In a vibratory bowl, flat springs 12.7 mm across and 6.4 mm high must climb clockwise in single file along a round wall of 153 mm inside radius, on a track that starts in a notch in the floor at 309° and ends at a ramp at 90° (angles counter-clockwise from above). Taking the floor's upper face at 142 mm radius as zero, the ramp's face at that radius is at 63.1 mm; the springs should step down about 0.6 mm at both joints, and the notch has inner corners of 2.5 mm radius. Near the top a guide holds the springs about 5 mm off the wall, where any second row must fall back into the bowl, and the bowl throws them with up to 7 g, two shifts a day; the yearly need is 300.

Flat bar of 304, 22 × 2 mm, is wound on edge into a helix. The outer edge stretches 11 / 142 = 7.7 %, which this steel takes easily, and one piece leaves no joints along the climb.

- **Climb:** with a 0.6 mm step at each end, the track rises 64.3 mm. I spread that over 579°, a pitch of 40 mm, so the slope is only 2.6°. Going straight from 309° to 90° would take 219° and slope at 6.8°.
- **Width:** beside the guide, the first row has its middle 5 + 6.35 = 11.4 mm from the wall and stays on. Round springs nest, so behind a closed first row a second row's would be only 12.7 × sin 60° = 11.0 mm further in, at 22.4 mm. That is just 0.4 mm past the 22 mm edge, too little to count on, as the lean carries a spring's weight 3.2 × tan 10° = 0.6 mm from the middle of its foot toward the wall. Where the first row has gaps, a spring can sit nearer the wall still and stay on. So the track as drawn doesn't surely drop a second row: along the guide, its inner edge must be cut back by 5 mm, to 17 mm from the wall. The first row's middle is then 5.6 mm inside the edge, and a second row's 5.4 mm past it. Only in a gap of about 10 mm or more can a spring still stay on; the bank should then press it in between its neighbours, which is still to be tried with real springs.
- **Bank:** the track leans 10° down toward the wall, so the springs keep against it.
- **Foot:** the first inner corner is clipped by 2 mm, to go home in the notch's round corner.

CAD program (CadQuery, mm):

```python
"""Spiral track. Flat bar wound on edge, banked toward the wall; the middle of its section starts on +x at z = 0 and rises clockwise.
In the bowl, +x is turned to 309°, and z = 0 lies 1.6 mm under the floor's upper face at 142 mm radius.
Its first inner corner is clipped, to go home in the round corner of the floor's notch."""

import cadquery as cq

PAST = 2
PLATE_R = 150
SHEET_T = 2
SKIRT_T = 3
BOWL_IN = PLATE_R + SKIRT_T
LEDGE_W, SPIRAL_PITCH, SPIRAL_BANK, SPIRAL_SWEEP = 22, 40, 10, 579
SPIRAL_R = 142
SPIRAL_CLIP = 2


def upright(start, end, z):
    """The place of a plate that stands between two points of the plan: x from start to end, y up from the height z."""
    along = cq.Vector(*end) - cq.Vector(*start)
    return cq.Plane(origin=(*start, z), xDir=along, normal=along.cross(cq.Vector(0, 0, 1)))


def bevelled(strip, place, length, height):
    corner = (
        cq.Workplane(place)
        .center(-PAST, 0)
        .box(length + 2 * PAST, height, 2 * SHEET_T, centered=False)
    )
    return strip.cut(corner)


SPIRAL_CORNER = upright((BOWL_IN - LEDGE_W + SPIRAL_CLIP, 0), (BOWL_IN - LEDGE_W, -SPIRAL_CLIP), 0)

path = cq.Wire.makeHelix(SPIRAL_PITCH, SPIRAL_PITCH * SPIRAL_SWEEP / 360, SPIRAL_R, lefthand=True)
track = (
    cq.Workplane("XZ", origin=(SPIRAL_R, 0, 0))
    .transformed(rotate=(0, 0, -SPIRAL_BANK))
    .rect(LEDGE_W, SHEET_T)
    .sweep(path, isFrenet=True)
)

result = bevelled(track, SPIRAL_CORNER, SPIRAL_CLIP, 2 * SHEET_T)
```
